This hub takes the torque of a strain-wave gear out of a robot's hip or knee drive: 47 N m for long, 110 N m at peaks.

Depths are from the outer face of the output bearing.
- Bearing: inner ring 35 mm bore, 15 mm wide, with eight M4 threads on a 45 mm circle. The outer ring starts at 59 mm diameter.
- Gear: the flexible cup's boss meets the hub 19 mm deep. It is 3 mm thick with a 16 mm bore, and has holes on a 26 mm circle for six M4 screws and, midway between screws, three 4 mm dowels.
- A 10 mm encoder tube is pressed in from behind and ends 9 mm deep.
- Driven plate: 26 mm centring bore at the hip, and a looser one of 26.4 mm at the knee; its screws pass through the hub into the bearing's threads.
- A fixed plate with a 62 mm opening surrounds the hub. Its screw heads stand 8 mm above the bearing's face, and the driven plate must swing over them.

Eight a year.

The driven plate has to pass over screw heads 8 mm high, so the hub's flange is 9 mm thick and leaves 1 mm. At 56 mm diameter it bears on the inner ring only and clears the fixed plate by 3 mm all round.

I turn it from 6061-T6 in two chuckings and add the bolt circles on the mill. The body fits the bearing with 0.015 mm of play, as does the 16 mm spigot that centres the gear's cup, because both decide how truly the gear runs.

Six M4 screws grip about 58 N m by friction. Three dowels take the remaining 52 N m of the peak: 52 / (3 × 0.013) = 1.3 kN each, or some 50 MPa on about 7 mm of aluminium.

Outside, a 25.96 mm pilot centres the hip's driven plate, and places the knee's to within 0.22 mm. Behind it the bore steps from 20 mm down to 8 mm, which leaves a shoulder for the end of the encoder tube.

The model, in FreeCAD:

```python
"""Output hub."""

import FreeCAD as App
import Part
from FreeCAD import Vector
from math import cos, radians, sin, tan

Z = Vector(0, 0, 1)
M4_PITCH, M4_CLEAR = 0.7, 4.5
LEAD_IN, PLAY, FIT = 0.5, 0.04, 0.015  # FIT is H6/h6, for all that centres a gear or a crossed roller bearing
DOWEL_L = 10
DOWEL_HOLE = 3.97


def ring(circle, count, start=0):
    return [(circle / 2 * cos(radians(start + k * 360 / count)), circle / 2 * sin(radians(start + k * 360 / count))) for k in range(count)]


CROSS_ROLLER_BORE = 35
OUTPUT_SCREWS = ring(45, 8, 22.5)
HUB_D, HUB_T, HUB_PILOT, HUB_END = 56, 9, 26, -19
FLEX_BOSS = 3
FLEX_BORE = 16
FLEX_SCREWS = ring(26, 6)
FLEX_DOWELS = ring(26, 3, 30)  # the screws grip 58 N m; the dowels carry the rest of the 110 N m peak
TUBE_D = 10
TUBE_Z = (-94, -9)


def revolved(profile):
    """Turns (diameter, z) corners about the z axis."""
    points = [Vector(d / 2, 0, z) for d, z in profile]
    face = Part.Face(Part.makePolygon(points + points[:1]))
    return face.revolve(Vector(0, 0, 0), Z, 360)


def drill(spots, z, d, depth):
    """Plain holes from z upwards."""
    return [Part.makeCylinder(d / 2, depth, Vector(x, y, z)) for x, y in spots]


def tap(spots, z, m, pitch, depth):
    """Blind thread; the core hole goes three pitches further and ends in the drill's point."""
    core = m - pitch
    end = depth + 3 * pitch
    tool = revolved([(0, 0), (m, 0), (m, depth), (core, depth), (core, end), (0, end + core / 2 * tan(radians(31)))])
    return [tool.translated(Vector(x, y, z)) for x, y in spots]


body, pilot, spigot = CROSS_ROLLER_BORE - FIT, HUB_PILOT - PLAY, FLEX_BORE - FIT
hub = revolved([(TUBE_D + 1, HUB_END - 3), (spigot - 1, HUB_END - 3), (spigot, HUB_END - 2.5), (spigot, HUB_END), (body - 1, HUB_END), (body, HUB_END + LEAD_IN), (body, 0),
                (HUB_D, 0), (HUB_D, HUB_T), (pilot, HUB_T), (pilot, HUB_T + 3), (pilot - 1, HUB_T + 3.5), (20, HUB_T + 3.5), (20, -3), (TUBE_D - 2, -3),
                (TUBE_D - 2, TUBE_Z[1]), (TUBE_D, TUBE_Z[1]), (TUBE_D, HUB_END - 2.5)])
hub = hub.cut(drill(OUTPUT_SCREWS, 0, M4_CLEAR, HUB_T))
hub = hub.cut(tap(FLEX_SCREWS, HUB_END, 4, M4_PITCH, 9))
hub = hub.cut(drill(FLEX_DOWELS, HUB_END, DOWEL_HOLE, DOWEL_L - FLEX_BOSS + 1.5))

result = hub
Part.show(result)
```
